Two front legs join a field robot's frame to its driven wheels. Datum: the centre of the leg's top end, z up.

- Top: butts against the underside of a beam at z = 0.
- Bottom: stands on a steel foot at z = −675, inside a three-sided channel 40.6 wide. The channel has 9 mm holes on the centre lines of the front and both side faces, at z = −523 and −561.
- Front face: a gusset reaches down to z = −179, with 9 mm holes at z = −15, −87 and −159.
- Inner face: a second gusset, holes at z = −45 and −115. Outer face: a bracket, hole at z = −23.
- Worst load: 179 N fore or aft at the ground, z = −875.
- A stop button and cables are also fixed to it, at heights still to be settled.
- Needed: 20 a year, for wet and muddy fields.

Screws enter all the clamped faces on their centre lines, and some heights are still open. A slotted profile answers both: M8 slot nuts slide to each hole, and left and right legs are the same piece. The channel's 40.6 leaves 0.6 over a 40 x 40 section.

Fore and aft the inner gusset holds the leg, and the worst bending is at its lower screw: 179 N × 0.76 m = 136 N m. The profile's section modulus is about 4,100 mm³, so the stress is 33 MPa, low for 6063-T6. No hole weakens that section.

The leg is sawn square to 675 and left otherwise plain. Its lower end rests on the foot, so the machine's weight goes down through the end face and not through the screws.

The model, in CadQuery:

```python
"""Front leg."""

import math
import cadquery as cq


def sin(degrees):
    return math.sin(math.radians(degrees))


def cos(degrees):
    return math.cos(math.radians(degrees))


def turned(point, degrees):
    """A point turned about z."""
    x, y, *rest = point
    return (x * cos(degrees) - y * sin(degrees), x * sin(degrees) + y * cos(degrees), *rest)


PROFILE, PROFILE_R, SLOT_W, SLOT_LIP, CORE_D = 40, 4, 8.2, 3, 6.8
SLOT_HALF, SLOT_FLOOR, PROFILE_WALL = 8.9, 6.5, 1.8  # chamber, core and walls
HALF = PROFILE / 2
FRONT_LEG = 675


def profile_corners():
    """Outline and voids of the slot profile, as corners (x, y, radius)."""
    lip, knee = HALF - SLOT_LIP, SLOT_HALF + 1.3
    slot = [(SLOT_W / 2, HALF, 0.5), (SLOT_W / 2, lip, 0.5), (SLOT_HALF, lip, 0.5), (SLOT_HALF, knee, 0.5), (SLOT_FLOOR - 1.3, SLOT_FLOOR, 0.5)]
    side = [(HALF, HALF, PROFILE_R), *slot, *[(-x, y, r) for x, y, r in slot[::-1]]]
    near, far = SLOT_HALF + PROFILE_WALL, HALF - PROFILE_WALL
    void = [(near, near, 0.5), (far, near, 0.5), (far, far, PROFILE_R - PROFILE_WALL), (near, far, 0.5)]
    return [turned(p, a) for a in range(0, 360, 90) for p in side], [[turned(p, a) for p in void] for a in range(0, 360, 90)]


def rounded_loop(corners):
    """A closed wire through the corners, each rounded to its radius."""
    loop = cq.Wire.makePolygon([cq.Vector(x, y, 0) for x, y, _ in corners], close=True)
    for radius in sorted({p[2] for p in corners}):
        vertices = [
            v for v in loop.Vertices()
            if any(r == radius and math.dist((x, y), (v.X, v.Y)) < 1e-6 for x, y, r in corners)
        ]
        loop = loop.fillet2D(radius, vertices)
    return loop


length = FRONT_LEG

outer, voids = profile_corners()
core = cq.Workplane("XY").circle(CORE_D / 2).extrude(-length)

result = (
    cq.Workplane("XY")
    .add([rounded_loop(corners) for corners in [outer, *voids]])
    .toPending()
    .extrude(-length)
    .cut(core)
)
```
